Connect a suction tool's stem to a robot's turning flange. Heights are from the flange's face, up being into the robot.

The flange is ISO 9409-1-31.5-4-M5: four M5 on Ø31.5, a Ø20 recess 5 deep, and a Ø5 pin hole 15.75 from the axis. Beyond the recess a Ø12.2 bore runs on to 20 up, and vacuum arrives through its end. A groove for a 12 × 1.5 O-ring lies at its mouth. Opposite the pin hole, 23 from the axis, is a 3 mm gauge hole that must stay reachable from below.

The stem is steel tube, 8 × 4 mm, from 18 up to 170 down. Its lower end can be knocked sideways with 60 N, and it must neither turn, pull out nor leak. Keep it light, since it flies with every pick. 60 a year.

The knock makes about 10 N·m at the stem's root, so the stem needs a deep seat. A thick plate would be heavy. The flange's own bore offers the depth: a 12 mm sleeve reaches 19 mm up into it, and a short boss adds 4 mm below the 5 mm disc. Together they seat 27 mm of stem, over three diameters. The peak pressure is about 6 × 10,500 / (8 × 27²) = 11 MPa, easy for 6061.

The seat is 8.04 mm, and retaining compound fills and seals it. A 2 mm cross pin takes pull and torque. The sleeve also carries the O-ring, and a 6 mm hole in its end lets the vacuum through.

The piece is turned, so the 19.96 mm spigot and the seat share one axis. Four M5 screws are countersunk from below, and a 3.4 mm hole passes the gauge pin. A diamond pin clocks the disc. A round Ø5 pin would also fix it along the radius, where the spigot has only 0.04 mm of play, and some discs would need fitting. The diamond pin's 3 mm shank, ground to 5 mm long and chamfered again, is pressed into a 2.98 mm hole. Its 4.96 mm head goes into the flange's pin hole. With its lands facing along the Ø31.5 circle it only clocks the disc, and the spigot alone centres it.

The disc is 54 mm across, which leaves 2.3 mm outside the gauge pin's hole, and the piece weighs about 34 g. At 72 mm it would weigh 24 g more, for a rim that carries nothing.

The model, in FreeCAD:

```python
"""Tool disc. Its seat, three diameters long, takes the lance's bending; a cross pin takes pull and torque, and retaining compound seals it.

The lance is the stem. The flange's face is z = -26, and z points up into the robot."""

import FreeCAD as App
import Part
from FreeCAD import Vector
from math import cos, hypot, radians, sin

CLEAR = {2.5: 2.9, 3: 3.4, 4: 4.5, 5: 5.5, 6: 6.6, 8: 9, 10: 11, 12: 13.5}
SINK = 2.24  # head of a countersunk screw, ISO 10642, in diameters
BREAK = 0.5  # lead-in chamfer
SLIP = 0.04
TIGHT = 0.02  # the seat of a dowel, key or fixed bearing ring is so much under size
ISO_CIRCLE = 31.5
ISO_RECESS = 20
TOOL_PIN_D = 3  # the diamond pin's shank; its head fits the flange's 5 mm hole
TOOL_MASTER_AT = (-23, 0)
TOOL_MASTER_D = 3
RECESS_DEPTH = 5
FLANGE_Z = (-26, -17)
DISC_D = 54  # just surrounds the gauge pin's hole
DISC_T = 5
DISC_BOSS = 4
LANCE_D = 8
LANCE_Z, LANCE_PIN, LANCE_PIN_IN, LANCE_MOUTH = (-196, -8), 2, 4, (6, 7)  # each end is seated, pinned across, and drilled out round the pin
LANCE_PINS = (LANCE_Z[0] + LANCE_PIN_IN, LANCE_Z[1] - LANCE_PIN_IN)
NECK_SLEEVE = 12
SLEEVE_TOP = -7


def chamfered(points):
    """Corners (a, b); a third number cuts that corner off by so much."""
    out = []
    for before, (a, b, *cut), after in zip(points[-1:] + points[:-1], points, points[1:] + points[:1]):
        for p in (before, after) if cut else ():
            run = hypot(p[0] - a, p[1] - b)
            out.append((a + (p[0] - a) * cut[0] / run, b + (p[1] - b) * cut[0] / run))
        if not cut:
            out.append((a, b))
    return out


def half_section(*points):
    """The sketch of a round piece, from corners (radius, z)."""
    corners = [Vector(r, 0, z) for r, z in chamfered(list(points))]
    return Part.Face(Part.makePolygon(corners + corners[:1]))


def sunk(size, depth, at):
    """The hole for a countersunk screw."""
    d, mouth = CLEAR[size], SINK * size
    head = Part.makeCone(mouth / 2, d / 2, (mouth - d) / 2, at)
    return Part.makeCylinder(d / 2, depth, at).fuse(head)


def circle_of(diameter, count, start=0):
    return [(diameter / 2 * cos(radians(start + k * 360 / count)), diameter / 2 * sin(radians(start + k * 360 / count))) for k in range(count)]


ISO_PIN_AT = (ISO_CIRCLE / 2, 0)
TOOL_SCREWS = circle_of(ISO_CIRCLE, 4, 45)

top, bottom, spigot, lance, air = FLANGE_Z[0], FLANGE_Z[0] - DISC_T, (ISO_RECESS - SLIP) / 2, (LANCE_D + SLIP) / 2, LANCE_MOUTH[0] / 2
face = top + RECESS_DEPTH - 0.1
section = half_section((lance, bottom - DISC_BOSS, 0.3), (7, bottom - DISC_BOSS, 1), (7, bottom), (DISC_D / 2, bottom, BREAK), (DISC_D / 2, top, BREAK), (spigot, top), (spigot, face, BREAK),
                       (NECK_SLEEVE / 2, face), (NECK_SLEEVE / 2, SLEEVE_TOP, BREAK), (air, SLEEVE_TOP), (air, LANCE_Z[1]), (lance, LANCE_Z[1]))
disc = section.revolve(Vector(0, 0, 0), Vector(0, 0, 1), 360)
for x, y in TOOL_SCREWS:
    disc = disc.cut(sunk(5, DISC_T, Vector(x, y, bottom)))
for d, at in ((TOOL_PIN_D - TIGHT, ISO_PIN_AT), (CLEAR[TOOL_MASTER_D], TOOL_MASTER_AT)):
    disc = disc.cut(Part.makeCylinder(d / 2, DISC_T, Vector(*at, bottom)))
disc = disc.cut(Part.makeCylinder((LANCE_PIN - TIGHT) / 2, NECK_SLEEVE, Vector(-NECK_SLEEVE / 2, 0, LANCE_PINS[1]), Vector(1, 0, 0)))

result = disc.removeSplitter()
Part.show(result)
```
